This is the outer half of a pair of insulating bushings that hold a 10 mm tie rod in an earthed steel end plate. It also has to centre the rod in the hole.

Datum: the plate's outer face. The plate is 2 mm thick and its hole is 18 mm. The inner bushing lies flat on the far side and sends a spigot through the hole. The spigot is 14 mm at its root, tapers by 1° a side and ends 5 mm beyond the datum; your part must surround it without bottoming on it. On the outside a 26 mm washer and a nut press with 4 kN.

The bank works at 660 V. Creepage from washer to plate should be 8 mm, clearance 5 mm. The rod leaves room for a height of 9 mm. Warm, dusty, vibrating surroundings; 16,000 a year.

Lasting clamp load and warmth rule out a thermoplastic that creeps. BMC, compression moulded with 1° of draft, keeps its height.

**Outside:** a 26 mm disc on the plate with a 20 mm land for the washer, 7 mm high together. The land is 1.5 mm high, so the washer's rim hangs free. The surface path is 1.5 + 3 + 5.5 = 10 mm and the air gap 7 mm.

**In the hole:** a rim of 17.6 mm diameter centres the bushing with 0.4 mm of play. It is 1.5 mm long, which leaves 0.5 mm to the inner bushing, so the clamp force goes into the plate and not into the rim.

**Inside:** a recess, 14.4 mm at the mouth and tapered like the spigot, keeps about 0.4 mm of play along its length. Its floor lies 0.4 mm beyond the spigot's end. 1.6 mm of floor remains, with a 10.5 mm hole for the rod.

CAD program (FreeCAD, mm):

```python
"""Cup bushing. Its rim centres the rod in the plate, and its floor clears the spigot's end."""

import math

import FreeCAD as App
import Part
from FreeCAD import Vector

ROD_HOLE = 10.5
BUSH_D, BUSH_H, DRAFT = 26, 7, 1
LAND_D, LAND_H = 20, 1.5                            # lifts the washer's rim off the bushing: 10 mm of creepage to the plate
SPIGOT_D, SPIGOT_IN, SPIGOT_PLAY = 14, 5, 0.4       # the spigot passes the plate and enters the cup
PLATE_HOLE, RIM_H = 18, 1.5                         # the cup's rim lines the hole: 10 mm round rim and spigot to the rod


def drafted_disc(diameter, height, z=0, direction=Vector(0, 0, 1)):
    """A disc that starts at z with the full diameter and narrows by the draft along direction."""
    radius = diameter / 2
    end_radius = radius - height * math.tan(math.radians(DRAFT))
    return Part.makeCone(radius, end_radius, height, Vector(0, 0, z), direction)


def bushing_body():
    """What both bushings have: a disc that bears on the plate at z = 0, and on it the land for the washer."""
    disc = drafted_disc(BUSH_D, BUSH_H - LAND_H)
    land = drafted_disc(LAND_D, LAND_H, BUSH_H - LAND_H)
    return disc.fuse(land)


rim = drafted_disc(PLATE_HOLE - SPIGOT_PLAY, RIM_H, direction=Vector(0, 0, -1))
cup = drafted_disc(SPIGOT_D + SPIGOT_PLAY, RIM_H + SPIGOT_IN + SPIGOT_PLAY, -RIM_H)
rod_hole = Part.makeCylinder(ROD_HOLE / 2, BUSH_H + RIM_H + 2, Vector(0, 0, -RIM_H - 1))

bushing = bushing_body().fuse(rim).cut(cup).cut(rod_hole).removeSplitter()

result = bushing
Part.show(result)
```
